This is the straight pipe between a fire monitor's coupling and its nozzle head. Stations run forward from its rear end.

At the rear, a coupling tail with an M68 × 1.5 male thread enters 18 mm; its bore is 58. At the front, the pipe screws 18 mm into the head's M68 × 1.5 socket, whose mouth is at 124. Each joint seals with a 63 × 2 O-ring at the socket's floor. A cross-shaped flow straightener, 59.7 across and 80 long, has to be held inside without fasteners.

A 12 mm thick saddle with a 69 mm bore slides on from the front and sits against the head. It carries an actuator whose case comes within 36 mm of the axis between stations 90 and 112. The actuator's 1,500 N pushes the saddle forward. Water and foam, 12 bar test. We build 300 monitors a year, one pipe in each.

Everything here is round, so it is turned from 6061-T6 tube, 142 mm long, with a socket at the rear and a spigot at the front.

The outside follows the neighbours. The rear is 77 mm, which leaves 4.2 mm outside the socket's thread relief. By station 56 it has tapered to 68.9 mm, so the saddle slides on and the actuator's case clears by about 1.5 mm.

Inside, the bore is 60 mm for 80.4 mm and then steps to 58. The straightener drops in from the rear against that step, and the coupling tail's nose shuts it in. The spigot ends in a 62.5 mm nose, 1.5 mm long, which leaves a pocket for the O-ring and squeezes it by 0.5 mm. The wall at the front thread's undercut is 3.8 mm; at 12 bar that is 1.2 × 29 / 3.8 = 9 MPa.

CAD program (OpenSCAD, mm):

```openscad
// Nozzle body.

$fn = 96;

// the M68 x 1.5 joints at both ends
NOZZLE_BORE = 58;
JOINT_THREAD = 68;
JOINT_DEPTH = 18;
JOINT_NOSE = 62.5;
JOINT_GAP = 1.5;
JOINT_RELIEF_D = 68.6;
JOINT_RELIEF = 3.5;
JOINT_UNDERCUT = 65.6;

NOZZLE_AT = 136;
NOZZLE_SLEEVE = 77;
NOZZLE_D = 69;
NOZZLE_TAPER = [38, 56];
VANE_WIDTH = 60;
VANE_LENGTH = 80;
HEAD_AT = 260;
NOZZLE_LENGTH = HEAD_AT + JOINT_DEPTH - NOZZLE_AT;

// The half section of a turned piece, from [diameter, z] corners.
module half_section(profile) {
    polygon([for (p = profile) [p[0] / 2, p[1]]]);
}

module groove(root, z0, z1, mouth) {
    half_section([[root, z0], [mouth, z0], [mouth, z1], [root, z1]]);
}

// The inside of an M68 x 1.5 socket whose mouth lies at z.
function joint_socket(z) = [
    [JOINT_THREAD, z],
    [JOINT_THREAD, z + JOINT_DEPTH]
];

// The outside of an M68 x 1.5 spigot whose nose lies at z, facing up;
// the nose leaves room for an O-ring 63 x 2.
function joint_spigot(z) = [
    [JOINT_NOSE, z],
    [JOINT_NOSE, z - JOINT_GAP],
    [JOINT_THREAD - 1.6, z - JOINT_GAP],
    [JOINT_THREAD, z - JOINT_GAP - 0.8],
    [JOINT_THREAD, z - JOINT_DEPTH - 0.5]
];

NOZZLE_OUTSIDE = [
    each joint_spigot(NOZZLE_LENGTH),
    [NOZZLE_D - 0.1, NOZZLE_LENGTH - JOINT_DEPTH - 1.3],
    [NOZZLE_D - 0.1, NOZZLE_TAPER[1]],
    [NOZZLE_SLEEVE, NOZZLE_TAPER[0]],
    [NOZZLE_SLEEVE, 1],
    [NOZZLE_SLEEVE - 2, 0]
];
NOZZLE_INSIDE = [
    each joint_socket(0),
    [VANE_WIDTH, JOINT_DEPTH],
    [VANE_WIDTH, JOINT_DEPTH + VANE_LENGTH + 0.4],
    [NOZZLE_BORE, JOINT_DEPTH + VANE_LENGTH + 0.4],
    [NOZZLE_BORE, NOZZLE_LENGTH]
];

module nozzle() {
    rotate_extrude()
        difference() {
            half_section(concat(NOZZLE_OUTSIDE, NOZZLE_INSIDE));

            // thread relief at the bottom of the socket
            groove(JOINT_RELIEF_D, JOINT_DEPTH - JOINT_RELIEF, JOINT_DEPTH, JOINT_THREAD - 1);

            // thread undercut behind the spigot
            groove(JOINT_UNDERCUT, NOZZLE_LENGTH - JOINT_DEPTH - 0.5,
                   NOZZLE_LENGTH - JOINT_DEPTH + 2.5, JOINT_THREAD + 0.5);
        }
}

nozzle();
```
